This is the flooded lower fairing of a 7 kg underwater camera drone, which also stands on it. Datum: x aft from mid-length, y starboard, z up from the belly, in mm.

- Dry housing: 110 across, axis z 70, x ±146. Its feet rest at z 37.5 with 3.5 x 25 screws at (180, ±11.5) and (-161, ±34).
- Four pods, 194 x 107, centred at (±148, ±149). Their arms, 28 wide, z 45 to 65 with a roof that falls 7° away from amidships, enter sideways at x ±176.5; the housing locates them.
- Deck: joint at z 73 amidships. Screws from below at (-36, ±85), (12, ±85), seat z 96, and (202, ±16.5), seat z 110; from ahead at y ±20, z 99.5.
- Nose fairing: rounds of 60 at z 70, 36 at z 46, 39 at (y ±42, z 84).
- Tail: 16 mm plug at z 109; handle legs 9 x 14 at y ±41.5, z 62.5 to 76.5.
- Four ballast plates, 31 x 42 x 5, movable fore and aft.
- Must drain; 1,000 a year.

Water stands on both sides, so the shell carries handling loads and no depth pressure. A 2.8 mm wall in moulded PC-ABS is enough, and 1,000 a year pay for the mould.

The belly draws downward and the inside upward. Openings in the upright walls need four slides: one per side for the pod arms, one at the nose and one at the tail. The arm windows leave at least 1.3 mm of play along the keel and 0.5 mm upright, because the housing sets the pods' position and the hull must not fight it.

Bosses rise to the housing's feet, and two ribs follow the tube with 0.2 mm to spare. The deck's screws sit in deep wells inside tall columns, so short screws reach high seats. The plug's hole is about 17.8 mm after draft, which leaves 0.9 mm all round.

A pocket under the keel has five seats at 32 mm for the four plates, so moving one trims the pitch. Eight slots of 3 x 36 mm drain the belly between the two ribs, but they are not enough alone. A rib across the whole floor dams the water beyond it, about 6 mm deep at the bow and 8 mm at the stern, so each rib has a gap 10 mm wide at y 0, down to the floor, which falls from there to the slots. Amidships the floor lies below the slots, which leave some 2 mm standing, so a 6 mm hole on each side of the ballast pocket, at (30, ±40), drains it to within 0.2 mm.

The model, in build123d:

```python
"""Lower hull."""

import math
from functools import cache
from itertools import accumulate
from build123d import *

UP, DOWN, AFT, FORE = (0, 0, 1), (0, 0, -1), (1, 0, 0), (-1, 0, 0)
SIDES = (-1, 1)
DRAFT = 0.7
SEAM = 0.3  # gap between two mouldings
HULL_ROWS = (
    (-240, 84, 36, 94, 2.15),
    (-160, 95, 11, 125, 2.35),
    (-80, 102, 2.5, 140.5, 2.55),
    (0, 106, 0, 145.5, 2.8),
    (80, 106.5, 1, 144.5, 3.05),
    (160, 103, 9, 138, 3.35),
    (240, 93, 32, 124, 3.65),
)
BELLY_FULLNESS, HULL_WIDEST, HULL_LEAN = 4.5, 72.5, 1.5
HULL_SPLIT = 73  # canopy and hull meet at the widest line
RECESS_ROWS = (
    (-10, -198, 207, 50, -56, 20),
    (45, -205, 216, 70, -59, 36.5),
    (100, -212.5, 222, 82, -62.5, 53),
    (155, -219.5, 227.5, 92.5, -66, 69.5),
)
NOSE_FULLNESS, TAIL_FULLNESS, ARCH_FLARE, ARCH_RUN = 3.25, 2.85, 25, 9
HULL_WALL, DECK_WALL = 2.8, 2.5
LONG_SCREW = (3.5, 25)
SCREW_HOLE = 3.9
SCREW_WELL = 7.6
POSTS = [(x, side * 85) for x in (-36, 12) for side in SIDES]  # canopy screws
POST_SEAT = 96
TAIL_POSTS, TAIL_SEAT, TAIL_WELL = [(202, side * 16.5) for side in SIDES], 110, 6.2  # two screws from the belly hold the deck's tail down
NOSE_SCREWS, NOSE_SEAT, NOSE_PAD, NOSE_LUG = [(side * 20, 99.5) for side in SIDES], -209.5, -206, (2.2, 6.4, 7.5)  # and two through the bow hold its nose
DECK_HOLE = 3.5
LEDGES = [(x, side) for x in (-135, 125, 196) for side in SIDES]  # ribs under the canopy's edge
SADDLES = (-122, 124)  # ribs under the pressure tube
SIDE_SLOT_X, SIDE_SLOT_Z, SIDE_SLOT = -10, (46.5, 56), (21, 3)
DRAINS = [(side * (96 + 6 * k), 0) for side in SIDES for k in range(4)]
FLOOR_DRAINS, FLOOR_DRAIN_D = [(30, side * 40) for side in SIDES], 6  # beside the ballast pocket, where the floor lies below the slots
BALLAST, BALLAST_CORNER, BALLAST_PITCH, BALLAST_Z = (31, 42, 5), 3, 32, 6
BALLAST_SEATS = [k * BALLAST_PITCH for k in range(-2, 3)]
BALLAST_POCKET = (len(BALLAST_SEATS) * BALLAST_PITCH, BALLAST[1] + 0.8)
POD_X, POD_Y, POD_Z = 148, 149, 83
POD_SPLIT = -33  # a seam round the girth lets both halves leave their moulds
ROOT_X, ROOT_WIDTH, ROOT_HEIGHT, ROOT_DEPTH, ROOT_END = 28.5, 28, 14, 4.9, 101
ROOT_FALL = 7  # degrees: the roof of a pod's arm falls away from amidships, and passes under lamp and handle
ROOT_PLAY = (1.3, 0.5)  # in the hull's window, along the keel and upright: the pods go by the housing, not by the hull
BRACKET_UNDER = POD_SPLIT - 2.5
CRADLE_T = 10
CRADLE_Z = POD_Z + BRACKET_UNDER
CRADLE_FOOT = {-1: (161, 34), 1: (180, 11.5)}
CRADLE_FEET = [(end * x, side * y) for end, (x, y) in CRADLE_FOOT.items() for side in SIDES]
AXIS_Z = 70
TUBE_D = 110
TUBE_L = 284
CAP_FLANGE = 4
CAP_X = TUBE_L / 2 + CAP_FLANGE
LAMP_Y = 42
LAMP_Z = 84
LOBE_D = 39
LOBE_FRONT = -206
BEZEL_D = 60
BEZEL_FRONT = -214
CHIN_Z = 46
CHIN_D = 36
BEZEL_BACK = ((-197, 22), (-169, 66))  # its rear edge in plan, inside the hull
HANDLE_SPAN = 92
HANDLE_BAND = 9
HANDLE_Z = 62.5
HANDLE_HEIGHT = 14
HANDLE_Y = (HANDLE_SPAN - HANDLE_BAND) / 2  # the legs pass through slots in the tail, without a blend's feather edge
SOCKET_Z = 109
STEM_D = 16
STEM_L = 53.5
SOCKET_SEAT = CAP_X + STEM_L
PLUG_START = 8.5
PLUG_PLAY = 0.8


def slope(degrees):
    return math.tan(math.radians(degrees))


def peg(at, d, length, way=UP, draft=DRAFT):
    """A round core pin or boss: d across at its start, and wider along its way by the draft."""
    plane = Plane(at, z_dir=way)
    return Solid.make_cone(d / 2, d / 2 + length * slope(draft), length, plane) if draft else Solid.make_cylinder(d / 2, length, plane)


def pilot(mouth, screw, depth, way):
    """The cored hole for a screw that forms its own thread: four fifths of its diameter at the mouth."""
    return peg(Vector(mouth) - Vector(way) * 0.5, 0.8 * screw[0], depth + 0.5, way, -0.5)


def bar(plane, width, height, length, radius=0, draft=DRAFT):
    """A rib, pad or slot: width by height on the plane, and wider along its normal by the draft."""
    ends = []
    for run in (0, length):
        more = run * slope(draft)
        face = Face.make_rect(width + 2 * more, height + 2 * more)
        face = face.fillet_2d(radius + more, face.vertices()) if radius else face
        ends.append(plane.offset(run) * face.outer_wire())
    return Solid.make_loft(ends, ruled=True)


def facing(at, way, across=AFT):
    return Plane(at, x_dir=across, z_dir=way)


def slab(low, high):
    return Solid.make_box(*(b - a for a, b in zip(low, high)), Plane(low))


def above(z):
    return slab((-300, -200, z), (300, 200, 200))


def inset(points, by):
    """The points of an anticlockwise outline, moved inward."""
    moved = []
    for before, point, after in zip([points[-1], *points], points, [*points[1:], points[0]]):
        back, on = point - before, after - point
        along = (back.normalized() * on.length + on.normalized() * back.length).normalized()
        moved.append(point + Vector(-along.Y, along.X) * by)
    return moved


def chords(points):
    return [0, *accumulate((b - a).length for a, b in zip(points, points[1:]))]


def hull_arc(x, half, high, fullness):
    """The deck or the belly across the hull at x, leaning in from the widest line."""
    lean = slope(HULL_LEAN) * abs(high)
    points = []
    for k in range(25):
        c, s = math.cos(k * math.pi / 24), math.sin(k * math.pi / 24)
        reach = (abs(c) ** fullness + abs(s) ** fullness) ** (-1 / fullness)
        points.append(Vector(x, (half - lean * s * reach) * c * reach, HULL_WIDEST + high * s * reach))
    ways = [Vector(0, -lean, way * high) * (math.pi / 24) for way in (1, -1)]
    return Edge.make_spline(points, ways, parameters=list(range(25)), scale=False)


@cache
def hull_skin(under=0):
    """Deck, waist and belly as one body, so far under the outside."""
    return Solid.make_loft([
        Wire([hull_arc(x, half - under, crown - under - HULL_WIDEST, fullness), hull_arc(x, half - under, keel + under - HULL_WIDEST, BELLY_FULLNESS)])
        for x, half, keel, crown, fullness in HULL_ROWS])


def recess_plan(z, nose, tail, half, front_arch, rear_arch):
    """The hull's plan at one height: round nose and tail, flaring out into the arches."""
    def quarter(tip, arch, fullness):
        way, points = math.copysign(1, tip), []
        for k in range(13):
            c, s = math.cos(k * math.pi / 40), math.sin(k * math.pi / 40)
            reach = (c ** fullness + s ** fullness) ** (-1 / fullness)
            points.append(Vector(tip * c * reach, half * s * reach, z))
        last = abs(points[-1].X - arch)
        for off in (last * 0.75 + 7, last * 0.5 + 14, last * 0.25 + 21, 28, 19, 12, 7, 3, 0, -3, -6, -8.5, -11):
            x = arch + way * off
            points.append(Vector(x, half * (1 - abs(x / tip) ** fullness) ** (1 / fullness) + ARCH_FLARE * math.exp(-off / ARCH_RUN), z))
        return points

    aft, fore = quarter(tail, rear_arch, TAIL_FULLNESS), quarter(nose, front_arch, NOSE_FULLNESS)
    waist = Vector((front_arch + rear_arch) / 2, half + 125, z)
    port = [Vector(p.X, -p.Y, z) for p in (*fore[1:], waist, *aft[:0:-1])]
    return [waist, *fore[::-1], *port, *aft]


@cache
def recess_skin(under=0):
    """The drafted walls of nose, tail and the four pod recesses, so far under the outside."""
    plans = [recess_plan(*row) for row in RECESS_ROWS]
    steps = chords([*plans[2], plans[2][0]])
    return Solid.make_loft([Wire([Edge.make_spline(inset(plan, under), periodic=True, parameters=steps)]) for plan in plans])


def wall_y(x, z):
    """Half the hull's width in a recess, near the rim."""
    low, high = RECESS_ROWS[2:]
    _, nose, tail, half, *_ = (a + (b - a) * (z - low[0]) / (high[0] - low[0]) for a, b in zip(low, high))
    tip, fullness = (tail, TAIL_FULLNESS) if x > 0 else (nose, NOSE_FULLNESS)
    return half * (1 - (x / tip) ** fullness) ** (1 / fullness)


def root_section(y, under=0, roof=True, keel=True, wider=0):
    """The outline of a pod's root across y, in the pod's frame."""
    half, lean = ROOT_WIDTH / 2 - under + wider, slope(2)
    top, bottom = (ROOT_HEIGHT - under) * roof, (ROOT_DEPTH - under) * keel
    eaves = [(way * (half - top * lean), top - way * (half - top * lean) * slope(ROOT_FALL)) for way in (1, -1)]
    corners = [(half, 0), *eaves * roof, (-half, 0), *[(bottom * lean - half, -bottom), (half - bottom * lean, -bottom)] * keel]
    face = Face(Wire.make_polygon([(ROOT_X + x, y, POD_SPLIT + z) for x, z in corners]))
    for height, front, back in ((top, 4, 3.5), (-bottom, 3, 3)):
        for way, radius in ((-1, front), (1, back)) if height else ():
            corner = face.vertices().sort_by_distance((ROOT_X + way * half, y, POD_SPLIT + height))[0]
            face = face.fillet_2d(radius - under, [corner])
    return face.outer_wire()


@cache
def hull_room():
    """The inside of the lower hull, open upward, with its wells, bosses and ribs standing in it."""
    with BuildPart() as room:
        add(hull_skin(HULL_WALL))
        add(above(HULL_SPLIT))
        add(recess_skin(HULL_WALL), mode=Mode.INTERSECT)
        add([peg((x, y, POST_SEAT), 11.6, 100, DOWN) for x, y in POSTS], mode=Mode.SUBTRACT)
        add([peg((x, y, TAIL_SEAT), TAIL_WELL + 4, 100, DOWN) + bar(facing((x + 9, y, 48), DOWN), 14, 1.6, 35) for x, y in TAIL_POSTS], mode=Mode.SUBTRACT)
        # pads for the lugs under the canopy's nose
        add([bar(facing((NOSE_PAD - 4 - 12 * slope(DRAFT), y, z + 12), DOWN), 8, NOSE_LUG[1], 26) & hull_skin(DECK_WALL) for y, z in NOSE_SCREWS], mode=Mode.SUBTRACT)
        # bosses for the cradles
        add([peg((x, y, CRADLE_Z - CRADLE_T), 7.6, 40, DOWN) - pilot((x, y, CRADLE_Z - CRADLE_T), LONG_SCREW, 16.5, DOWN) for x, y in CRADLE_FEET], mode=Mode.SUBTRACT)
        # saddles for the pressure tube, each in two halves: the gap at the keel lets water through to the drains
        tube = peg((-CAP_X, 0, AXIS_Z), TUBE_D + 0.4, 2 * CAP_X, AFT, 0)
        add([bar(facing((x, side * 45.5, 36), DOWN), 1.5, 80, 40) - tube for x in SADDLES for side in SIDES], mode=Mode.SUBTRACT)
        # ledges for the canopy
        ledges = [bar(facing((x, side * (wall_y(x, 118) + 1), 135), DOWN), 1.4, 20, 60, draft=0.5) for x, side in LEDGES]
        add([ledge & hull_skin(DECK_WALL) for ledge in ledges], mode=Mode.SUBTRACT)
        # floor of the ballast pocket with its bosses
        add(bar(facing((0, 0, BALLAST_Z + 2.4), DOWN), *(size + 4.6 for size in BALLAST_POCKET), 10, BALLAST_CORNER + 2.3, 2), mode=Mode.SUBTRACT)
        add([peg((x, 0, BALLAST_Z + 8.5), 7.6, 8, DOWN) for x in BALLAST_SEATS], mode=Mode.SUBTRACT)
    return room.part.solid()


def hull_pockets():
    """What is formed from below: screw wells, drains and the ballast pocket."""
    wells = [peg((x, y, POST_SEAT - 2.5), SCREW_WELL, 100, DOWN) + peg((x, y, POST_SEAT + 1), SCREW_HOLE, 4, DOWN) for x, y in POSTS]
    wells += [peg((x, y, TAIL_SEAT - 2.5), TAIL_WELL, 100, DOWN) + peg((x, y, TAIL_SEAT), DECK_HOLE, 3, DOWN) for x, y in TAIL_POSTS]
    drains = [bar(facing((x, y, 10), DOWN), 3, 36, 14, 1.4, 1.5) for x, y in DRAINS]
    drains += [peg((x, y, 10), FLOOR_DRAIN_D, 14, DOWN) for x, y in FLOOR_DRAINS]
    pocket = bar(facing((0, 0, BALLAST_Z), DOWN), *BALLAST_POCKET, 8, BALLAST_CORNER, 2)
    wells += [peg((x, y, CRADLE_Z - CRADLE_T - 18.5), 3.8, 15, DOWN) for x, y in CRADLE_FEET]
    return [*wells, *drains, pocket.fuse(*(peg((x, 0, BALLAST_Z + 6.8), 4, 8, DOWN, 0) for x in BALLAST_SEATS))]


def hull_windows():
    """The openings in the upright walls, by the way that their slides draw out."""
    windows, (along, upright) = {}, ROOT_PLAY
    for side, name in ((-1, "-Y"), (1, "+Y")):
        root = Solid.make_loft([root_section(y, -upright - (ROOT_END + 11 - y) * slope(0.5), wider=along - upright) for y in (ROOT_END + 11, -20)], ruled=True)
        windows[name] = [pod_place(end, side) * handed(root, end * side < 0) for end in SIDES]
        windows[name] += [bar(facing((SIDE_SLOT_X, side * 98, z), (0, side, 0)), *SIDE_SLOT, 70, 1.4, 1) for z in SIDE_SLOT_Z]
    lobes = [peg((-165, y, z), d + 2 * SEAM - 0.3, 115, FORE, 0.5) for y, z, d, _ in bezel_lobes()]
    windows["-X"] = [lobes[0].fuse(*lobes[1:]) - behind_bezel(1)]
    windows["-X"] += [peg((NOSE_SEAT, y, z), TAIL_WELL, 70, FORE, 0.5) + peg((NOSE_PAD + 0.1, y, z), DECK_HOLE, 5, FORE, 0.5) for y, z in NOSE_SCREWS]
    socket = peg((SOCKET_SEAT + PLUG_START, 0, SOCKET_Z), STEM_D + 2 * PLUG_PLAY, 60, AFT, 0.5)
    slots = [bar(facing((190.5, side * HANDLE_Y, HANDLE_Z + HANDLE_HEIGHT / 2), AFT, UP), HANDLE_HEIGHT + 2 * SEAM, HANDLE_BAND + 2 * SEAM, 90, 0.5) for side in SIDES]
    windows["+X"] = [socket, *slots]
    return windows


def handed(shape, right):
    """Pods are drawn right-handed (port stern, starboard bow); the other two are their mirror image."""
    return shape if right else shape.mirror(Plane.XZ)


def pod_place(end, side):
    """end: -1 bow, 1 stern; side: -1 port, 1 starboard."""
    return Location((end * POD_X, side * POD_Y, POD_Z), (0, 0, 0 if end > 0 else 180))


def bezel_lobes():
    """The four round parts of the bezel: y, z, diameter at the back, x of the front."""
    return [(0, AXIS_Z, BEZEL_D, BEZEL_FRONT), (0, CHIN_Z, CHIN_D, BEZEL_FRONT), *((side * LAMP_Y, LAMP_Z, LOBE_D, LOBE_FRONT) for side in SIDES)]


def behind_bezel(more=0):
    """All that lies aft of the bezel's rear edge."""
    (x0, y0), (x1, y1) = BEZEL_BACK
    edge = [(x0 + more, y0), (x1 + more, y1), (x1 + more, 90), (-150, 90)]
    return Solid.extrude(Face(Wire.make_polygon([(x, y, 10) for x, y in edge] + [(x, -y, 10) for x, y in edge[::-1]])), (0, 0, 115))


with BuildPart() as hull:
    add(hull_skin())
    add(recess_skin(), mode=Mode.INTERSECT)
    add(hull_room(), mode=Mode.SUBTRACT)
    add(hull_pockets(), mode=Mode.SUBTRACT)
    for windows in hull_windows().values():
        add(windows, mode=Mode.SUBTRACT)

result = hull.part
```
